This part leads the wires through the middle of a robot joint, keeps them off the spinning motor shaft, and carries the joint's output angle to a sensor at the rear.

Measure from the output flange's front face, z = 0, toward the rear:
- flange bore Ø25.08, z = 0 to 9; 10 mm of free depth in front of it
- motor shaft around the part, bore Ø28, z = 9.8 to 121.5, up to 2,020 rpm
- seal lip for Ø25, z = 121.5 to 125.5
- ball bearing, bore 25, z = 126.5 to 130.5, which must come off again
- encoder ring, bore 25, held by a set screw, z = 130.5 to 135
- circuit board with a Ø26 hole, z = 136.5 to 138.1

The part turns with the flange. It carries only seal and bearing drag and the encoder ring. A plug that needs a 20 mm hole must pass. Each mouth gets a cable bush, 0.5 mm thick and 4.5 mm long, with a flange, Ø24.8 and 1.5 mm thick, that lies on the tube's end; the bush may not narrow the bore. 3,000 a year.

With so little load, weight and bore decide: a tube turned from 6061-T6 and hard anodised, which gives the seal lip a hard track. Outside it is turned to Ø24.97, and the coat brings it to a push fit in the bearing, so the joint can be taken apart.

The bore is Ø22, so the plug passes with 2 mm to spare. The wall is 1.5 mm, and the same is left to the spinning shaft all round.

Both mouths are counterbored to Ø23.08, 4.8 mm deep. The bushes are bonded in there, flush with the bore; 0.9 mm of wall remains around them.

A collar, Ø29 and 1.5 mm thick, stops against the flange's front face and sets the length while the adhesive in the flange bore cures. The rear end lies at z = 138.5, 0.4 mm past the board, so the wires meet the bush and never the board's edge.

The part in FreeCAD (millimetres):

```python
"""Large cable tube."""

import FreeCAD as App
import Part
from FreeCAD import Vector

EDGE_BREAK = 0.3
BOND_PLAY = 0.08
SHIELD = 6
SPACER = 20
TUBE_COLLAR, TUBE_WALL, TUBE_COAT = 1.5, 1.5, 0.03
LINER_WALL = 0.5
LINER_SEAT = 4.8
BOARD = 1.6

# Heights are measured from the output flange's front face, z = 0, toward the rear.
bearing = (6808, 40, 52, 7)  # number, bore, outside, width
steady = (6705, 25, 32, 4)
stack = 25
winding = 8
bearing_z = 67.5

tube_d = steady[1]
stack_z = bearing_z + bearing[3] + 1.5
shield_z = stack_z + stack + winding + 1.5
deck = shield_z + SHIELD
board_z = deck + SPACER
tube_end = board_z + BOARD + 0.4


def chamfered(points):
    """The corners of a half section; a third number chamfers its corner."""
    out = []
    for before, point, after in zip(points[-1:] + points[:-1], points, points[1:] + points[:1]):
        here = Vector(point[0], point[1], 0)
        if len(point) > 2:
            cut = [here + (Vector(p[0], p[1], 0) - here).normalize() * point[2] for p in (before, after)]
        else:
            cut = [here]
        out += [(p.x, p.y) for p in cut]
    return out


def half_section(points):
    """The face of (r, z) points to revolve about z."""
    corners = [Vector(r, 0, z) for r, z in chamfered(points)]
    return Part.Face(Part.makePolygon(corners + corners[:1]))


def cable_tube_profile():
    r, end, seat = tube_d / 2, tube_end, (tube_d - TUBE_COAT) / 2  # its hard coat brings it to a push fit in the bearing
    bore_r, liner_r, first = r - TUBE_WALL, r - TUBE_WALL + LINER_WALL + BOND_PLAY / 2, LINER_SEAT - TUBE_COLLAR
    return [(liner_r, -TUBE_COLLAR, EDGE_BREAK), (r + 2, -TUBE_COLLAR, EDGE_BREAK), (r + 2, 0), (seat, 0), (seat, end, EDGE_BREAK), (liner_r, end, EDGE_BREAK),
            (liner_r, end - LINER_SEAT), (bore_r, end - LINER_SEAT), (bore_r, first), (liner_r, first)]


def make_cable_tube():
    """Shields the wires from the motor shaft, and brings the output angle to the board."""
    return half_section(cable_tube_profile()).revolve(Vector(0, 0, 0), Vector(0, 0, 1), 360)


result = make_cable_tube()
Part.show(result)
```
